A busbar terminal of a 1200 V module needs an insulating anchor, so that its forces go into the housing and not into soldered feet. Datum: terminal centre, z from the heat sink, x along the module, mm.
- Terminal: strip 13.5 x 1.2. Its legs run down at y ±9.2 from a bridge (underside z 29), turn outward at z 18 to y ±17, then go down.
- Housing: socket 17.4 x 23.4, z 15.5 to 26.5, open on its y sides below z 21; above it a window 15.4 x 20.2 to z 28.5. Glued.
- A nut strip 15 wide, underside z 16.5, slides through along x.
- At one terminal, two lead pairs, 2.0 across (each two 1.0 leads, twisted a turn in 10), run along x at y ±21, z 10.5. They must be held over bare wires that reach z 7.4.
- Loads: 100 N any way, 5 Nm.
- It passes a soldering furnace above 221 °C.
- 150,000 a year.

The furnace rules out ordinary housing plastics, so the sleeve is PPS-GF40, moulded directly over the formed terminal. The plastic locks round the outward bend of each leg.

Its section is a U, 15.4 mm wide inside, which lets the nut strip pass with 0.2 mm on each side. Shoulders of 17 x 23 mm fill the socket up to a 0.2 mm glue line. An upward pull of 100 N bears on about 49 mm² of them, or 2 MPa. Necks rise to z 28 inside the window and lengthen the surface path from the legs.

An arm on each side passes 1 mm above the leg's bend and ends in a clip. The clip's 1.6 mm throat is narrower than a 2.0 mm pair. Forced open by 0.4 mm, its short walls would stretch by about 3%, and PPS-GF40 breaks below 2%. So the pair isn't snapped in: its two leads are worked through the throat one after the other, and their twist then keeps them in. The clip's floor at z 8.5 clears the wires by 1.1 mm. The clips open upward for the leads, and their section runs along x, as does the mould's pull, so it needs no slides. Every sleeve has them, so one mould serves all three terminals.

CAD program (CadQuery, mm):

```python
"""Terminal sleeve."""

import math
import cadquery as cq

BASE_T = 3
WALL = 2
PAD_TOP = 28.5
EDGE_R = 0.4
FIT_DRAFT = 0.5
PLAY = 0.15
WINDOW_L = 15.4
TERMINAL_TOP, TERMINAL_L, TERMINAL_W, TERMINAL_T, TERMINAL_HOLE, BEND_R = 30.2, 13.5, 19.6, 1.2, 6.6, 1
HIP_Z, LOOP_Y, KNEE_Z, SHIN_Y, TOE_Y = 18, 17, 10, 2.6, 7.5  # springy loop and foot of each leg
SLEEVE_L, SLEEVE_W, SLEEVE_GAP, SLEEVE_BOTTOM, SLEEVE_FLOOR, NECK_TOP, GLUE_LINE = 17, 23, 15.4, 14.5, 16.2, 28, 0.2
PAIR_D = 2
CLIP_L, CLIP_T, CLIP_Y, CLIP_Z, THROAT, ARM_GAP = 4, 1, 21, 10.5, 1.6, 1
TILE_T = 0.38
FOIL_T = 0.3
SOLDER_T = 0.25  # under each substrate; the terminals stand on top of it
TILE_Z = BASE_T + SOLDER_T + FOIL_T
TRACK_Z = TILE_Z + TILE_T
CHIP_Z = TRACK_Z + FOIL_T
SLEEVE_TOP = PAD_TOP - WALL - GLUE_LINE


def inset(length):
    """How far the draft moves a face inward over a length."""
    return length * math.tan(math.radians(FIT_DRAFT))


def terminal_path():
    """The middle of the strip, as (y, z), from the screw hole to the tip of one foot."""
    top, leg, foot = TERMINAL_TOP - TERMINAL_T / 2, (TERMINAL_W - TERMINAL_T) / 2, CHIP_Z + TERMINAL_T / 2
    return [(0, top), (leg, top), (leg, HIP_Z), (LOOP_Y, HIP_Z), (LOOP_Y, KNEE_Z), (SHIN_Y, KNEE_Z), (SHIN_Y, foot), (TOE_Y, foot)]


def make_power_terminal():
    """A bridge over the nut carrier, with a foot on each substrate."""
    half = terminal_path()[1:]
    points = [(-y, z) for y, z in reversed(half)] + half
    middle = cq.Wire.makePolygon([cq.Vector(0, y, z) for y, z in points]).fillet(BEND_R + TERMINAL_T / 2)
    return (
        cq.Workplane("XZ", origin=(0, *points[0]))
        .rect(TERMINAL_L, TERMINAL_T)
        .sweep(middle)
        .copyWorkplane(cq.Workplane("XY", origin=(0, 0, TERMINAL_TOP)))
        .hole(TERMINAL_HOLE, 2 * TERMINAL_T)
    )


def clip_section():
    """An arm that stays off the terminal's springy loop. Its seat opens upward, and carries a pair of leads over the bond wires."""
    r = PAIR_D / 2
    half = r + CLIP_T
    inner, outer, floor, lip = CLIP_Y - half, CLIP_Y + half, CLIP_Z - half, CLIP_Z + r + EDGE_R
    near, far, root, under = CLIP_Y - THROAT / 2, CLIP_Y + THROAT / 2, SLEEVE_W / 2, HIP_Z + TERMINAL_T / 2 + ARM_GAP
    mouth = CLIP_Z + math.sqrt(r**2 - (THROAT / 2) ** 2)  # where the throat meets the seat
    outline = (
        cq.Workplane("XY")
        .moveTo(root - CLIP_T, under - ARM_GAP)  # root in the sleeve's wall
        .lineTo(root, under - ARM_GAP)
        .lineTo(root, under)
        .lineTo(inner, under)
        .lineTo(inner, floor)
        .lineTo(outer, floor)
        .lineTo(outer, lip)
        .lineTo(far, lip)
        .lineTo(far, mouth)
        .threePointArc((CLIP_Y + r, CLIP_Z), (CLIP_Y, CLIP_Z - r))
        .threePointArc((CLIP_Y - r, CLIP_Z), (near, mouth))
        .lineTo(near, under + CLIP_T)
        .lineTo(root, under + CLIP_T)
        .lineTo(root, under + CLIP_T + ARM_GAP)
        .lineTo(root - CLIP_T, under + CLIP_T + ARM_GAP)
        .close()
    )
    face = cq.Face.makeFromWires(outline.val())
    seat_bottom = cq.Vector(CLIP_Y, CLIP_Z - r, 0)
    corners = [v for v in face.Vertices() if (v.Center() - seat_bottom).Length > EDGE_R]
    return face.fillet2D(EDGE_R, corners).outerWire()


def make_clip():
    """Half the length of one clip, drafted toward its end."""
    section = clip_section()
    end = section.offset2D(-inset(CLIP_L / 2), "intersection")[0].moved(cq.Location((0, 0, CLIP_L / 2)))
    clip = cq.Solid.makeLoft([section, end], True)
    return cq.Workplane(obj=clip.moved(cq.Location(cq.Plane.named("YZ"))))


def u_section(width, top, d=0):
    """The U's outline, as (y, z), with every side moved inward by d."""
    side, gap = width / 2 - d, SLEEVE_GAP / 2 + d
    bottom, floor, top = SLEEVE_BOTTOM + d, SLEEVE_FLOOR - d, top - d
    return [(-side, bottom), (side, bottom), (side, top), (gap, top), (gap, floor), (-gap, floor), (-gap, top), (-side, top)]


def make_u(length, width, top):
    """Half the length of a U, drafted toward its end."""
    return (
        cq.Workplane("YZ")
        .polyline(u_section(width, top))
        .close()
        .workplane(offset=length / 2)
        .polyline(u_section(width, top, inset(length / 2)))
        .close()
        .loft(ruled=True)
    )


def sleeve_body():
    """A U round the nut carrier. Its shoulders are glued under the pad, and its necks rise into the window."""
    shoulders = make_u(SLEEVE_L, SLEEVE_W, SLEEVE_TOP)
    necks = make_u(WINDOW_L - 2 * PLAY, TERMINAL_W - PLAY, NECK_TOP)
    sleeve = shoulders.union(necks).faces(">X").edges().chamfer(EDGE_R)  # leads it into its socket
    # one mould serves all three terminals; the leads lie in the clips at DC plus
    clip = make_clip()
    sleeve = sleeve.union(clip).union(clip.mirror("XZ"))
    return sleeve.mirror("YZ", union=True)


result = sleeve_body().cut(make_power_terminal())
```
